Each arm of a fast positioning unit swings on a short shaft, driven at one end and measured at the other.

- Datum: middle between the bearings, z toward the servo.
- Two bearings 20 × 32 × 7, at z = 19 to 26 and -19 to -26.
- Arm hub: 31.6 mm wide, centred, with a 23 mm bore. It can be cross-drilled to suit.
- Servo shaft: 12 mm with a 4 mm key; it reaches in to z = 5, with the key from z = 7 to 24.
- Encoder magnet: a plug of 16.5 mm, 6 mm long, glued in at z = -26. Its field must not be disturbed.
- Torque: 5 N m steady, 15 at peak, reversing thousands of times an hour. No play is allowed between servo and arm.
- Damp air.
- 72 a year.

Reversing torque would hammer any play in a keyed joint. So besides the broached keyway there are two M5 set screws at z = 11: one bears on the key, the other on the servo's shaft. At 15 N m the key presses with 2.5 kN. The screw's hole leaves 14 × 1.5 mm of the keyway's side, which sees about 120 MPa.

The shaft is turned from 303 stainless, which machines well, does not rust and is barely magnetic, so the encoder's field stays clean.

- The middle is 23 mm across and 38 mm long. Its shoulders locate both bearings on ground 20 mm journals.
- The bore is 12 mm for the servo from z = 3 outward and 16.5 mm for the rest, which takes the magnet.
- A 5 mm cross hole at z = -6 takes a spring pin through the hub, clear of the servo shaft's end.

The model, in OpenSCAD:

```openscad
// Shoulder shaft.

$fn = 96;

CHEEK_GAP = 38;
SMALL_BEARING = [20, 32, 7];
SERVO_SHAFT = 12;
SERVO_KEY = 4;
SHAFT_D = 23;
SHAFT_RELIEF = 16.5;
SHAFT_KEYED = 3;
SHAFT_PIN_Y = -6;
SHAFT_SET_Y = 11;
SHAFT_END = CHEEK_GAP / 2 + SMALL_BEARING[2];
JOURNAL_TIGHT = 0.01;

SMALL_JOURNAL = SMALL_BEARING[0] + JOURNAL_TIGHT;
SHAFT_KEYWAY = SERVO_SHAFT / 2 + 1.8;  // DIN 6885
SHAFT_SET_SCREWS = [0, 270];

PIN_D = 5;
SET_SCREW_D = 5;
SET_SCREW_DEPTH = 7.5;
EDGE = 0.3;       // chamfer of the shoulder and the relief
END_EDGE = 0.5;   // chamfer of the journals and the servo bore
eps = 0.01;

// (radius, z)
module shaft_profile() {
    relief = SHAFT_RELIEF / 2;
    journal = SMALL_JOURNAL / 2;
    shoulder = SHAFT_D / 2 - 0.02;
    bore = SERVO_SHAFT / 2;
    cheek = CHEEK_GAP / 2;

    polygon([
        [relief, -SHAFT_END + EDGE],
        [relief + EDGE, -SHAFT_END],
        [journal - END_EDGE, -SHAFT_END],
        [journal, -SHAFT_END + END_EDGE],
        [journal, -cheek],
        [shoulder - EDGE, -cheek],
        [shoulder, -cheek + EDGE],
        [shoulder, cheek - EDGE],
        [shoulder - EDGE, cheek],
        [journal, cheek],
        [journal, SHAFT_END - END_EDGE],
        [journal - END_EDGE, SHAFT_END],
        [bore + END_EDGE, SHAFT_END],
        [bore, SHAFT_END - END_EDGE],
        [bore, SHAFT_KEYED],
        [relief, SHAFT_KEYED]
    ]);
}

// A hole from the outside of the shaft towards its axis.
module radial_hole(angle, z, d, depth) {
    rotate([0, 0, angle])
        translate([SHAFT_D / 2, 0, z])
            rotate([0, -90, 0])
                cylinder(d = d, h = depth);
}

module keyway() {
    translate([0, -SERVO_KEY / 2, SHAFT_KEYED - eps])
        cube([SHAFT_KEYWAY, SERVO_KEY, SHAFT_END - SHAFT_KEYED + 2 * eps]);
}

difference() {
    rotate_extrude() shaft_profile();
    keyway();
    radial_hole(90, SHAFT_PIN_Y, PIN_D, SHAFT_D + 1);
    for (angle = SHAFT_SET_SCREWS)
        radial_hole(angle, SHAFT_SET_Y, SET_SCREW_D, SET_SCREW_DEPTH);
}
```
